A debris drawer slides out of a robot boat's bow. This rocker holds it until a button is pressed. All positions are in mm from the centre of its pivot pin, which is 3 in diameter and lies across the boat.

- Drawer's top bar: upper face 8.6 below the pin at the window, rising to 7.7 below it at the bar's rear end; 2.5 thick. It has a window 7 wide, from 22.35 to 35 forward.
- The drawer pulls forward with up to 60 N and must not lift the rocker. Pushed home, it must latch by itself.
- Button: a rib 17.7 to 23 above the pin, its end 5.4 forward of it, moves 4.8 aft. That must free the bar completely.
- Return spring: coil 6 outside, wire 0.6, axis 12 above the pin. Its front end is 2 aft of the pin and presses forward with 6 to 8 N.
- Room: 10.6 between the pin's bearings; a slot 5.6 wide for the nose.
- Wet, never greased; 50,000 a year.

It pivots and rubs wet without grease, which is work for acetal, moulded flat with the parting on its middle plane.

The holding face leans 24° from upright, within 3° of square to the line from the pin to the point of contact, the lower edge of the window. The drawer's pull then passes 1.2 mm from the pin, and 60 N tries to lift the nose with about 75 N mm. The spring holds it down with at least 72 N mm, and a friction coefficient of only 0.1 on the face adds about 160 N mm, so the nose stays down. In front a slope, 12 mm long and 9.5 mm high, lets the incoming bar push the nose up.

An upright arm meets the button about 21 mm above the pin. 4.8 mm of travel tips it 13°, and the nose clears the bar by 1.4 mm at the window, but by only about 0.4 mm at the bar's higher rear end, which passes under it as the drawer comes out. That is the tightest fit here, so arm length and stroke need watching.

The plate is 3.8 mm thick. 60 N acting 12 mm off the middle of the 8 mm deep arm gives about 20 MPa, low for acetal. Round bosses widen the pivot to 10 mm, so it doesn't rock between the bearings, and a stub centres the spring.

The model, in build123d:

```python
"""Latch hook, in the boat's coordinates: the pin's centre is at x = 0, y = -205, z = 178; forward is -y, and z is up."""

import math
from build123d import *

CASTOR_PIN = (3, 16)
HOOK_Y = -205
HOOK_Z = 178
HOOK_PIN = CASTOR_PIN
SPRING_Z = 190
SPRING_Y = (-203, -183)


def tan(degrees):
    return math.tan(math.radians(degrees))


def spot(axis, u, v, w):
    """The point at w on an axis; u and v are the other two coordinates, in the order x, y, z."""
    return Vector(*{"x": (w, u, v), "y": (u, w, v), "z": (u, v, w)}[axis])


def outline(axis, corners, w, grow=0.0):
    """A closed wire through corners (u, v) or (u, v, radius), moved outward by grow."""
    points = [Vector(c[0], c[1]) for c in corners]
    hand = math.copysign(1, sum(a.cross(b).Z for a, b in zip(points, points[1:] + points[:1])))
    runs = []
    for k, (corner, here) in enumerate(zip(corners, points)):
        into, out = (here - points[k - 1]).normalized(), (points[(k + 1) % len(points)] - here).normalized()
        turn = math.atan2(into.cross(out).Z, into.dot(out))
        here += Vector(into.Y + out.Y, -into.X - out.X) * (hand * grow / (1 + into.dot(out)))
        if len(corner) == 2:
            runs.append([here])
            continue
        radius = max(corner[2] + grow * hand * math.copysign(1, turn), 0.2)
        leg = radius * math.tan(abs(turn) / 2)
        runs.append([here - into * leg, here + (out - into).normalized() * (radius / math.cos(turn / 2) - radius), here + out * leg])
    runs = [[spot(axis, p.X, p.Y, w) for p in run] for run in runs]
    edges = []
    for run, following in zip(runs, runs[1:] + runs[:1]):
        edges += [Edge.make_three_point_arc(*run)] if len(run) == 3 else []
        edges.append(Edge.make_line(run[-1], following[0]))
    return Wire(edges)


def prism(axis, corners, start, end, draft=0.0, grow=0.0):
    """An outline extruded along an axis; draft narrows it toward its end."""
    first = outline(axis, corners, start, grow)
    if not draft:
        return Solid.extrude(Face(first), spot(axis, 0, 0, end - start))
    return Solid.make_loft([first, outline(axis, corners, end, grow - abs(end - start) * tan(draft))], ruled=True)


def post(axis, u, v, d, start, end, draft=0.0):
    """A round post of diameter d at its start; draft narrows it toward its end."""
    plane, length = Plane(spot(axis, u, v, start), z_dir=spot(axis, 0, 0, end - start)), abs(end - start)
    return Solid.make_cone(d / 2, d / 2 - length * tan(draft), length, plane) if draft else Solid.make_cylinder(d / 2, length, plane)


HOOK_SIDE = [(-241, 182.5, 1), (-241, 175), (-229, 165.5), (-226.8, 165.5), (-231, 175, 0.5), (SPRING_Y[0], 175), (SPRING_Y[0], 201, 1.5), (HOOK_Y - 6.2, 201, 1.9), (HOOK_Y - 3, 192, 4), (HOOK_Y - 4, 184, 3)]

with BuildPart() as hook:
    add(prism("x", HOOK_SIDE, -1.9, 1.9))
    add([post("x", HOOK_Y, HOOK_Z, 7.2, 0, side * 5, 1) for side in (1, -1)])
    add(post("y", 0, SPRING_Z, 3.8, SPRING_Y[0] - 0.5, SPRING_Y[0] + 4, 5))
    add(post("x", HOOK_Y, HOOK_Z, HOOK_PIN[0] + 0.25, -7, 7), mode=Mode.SUBTRACT)

result = hook.part
```
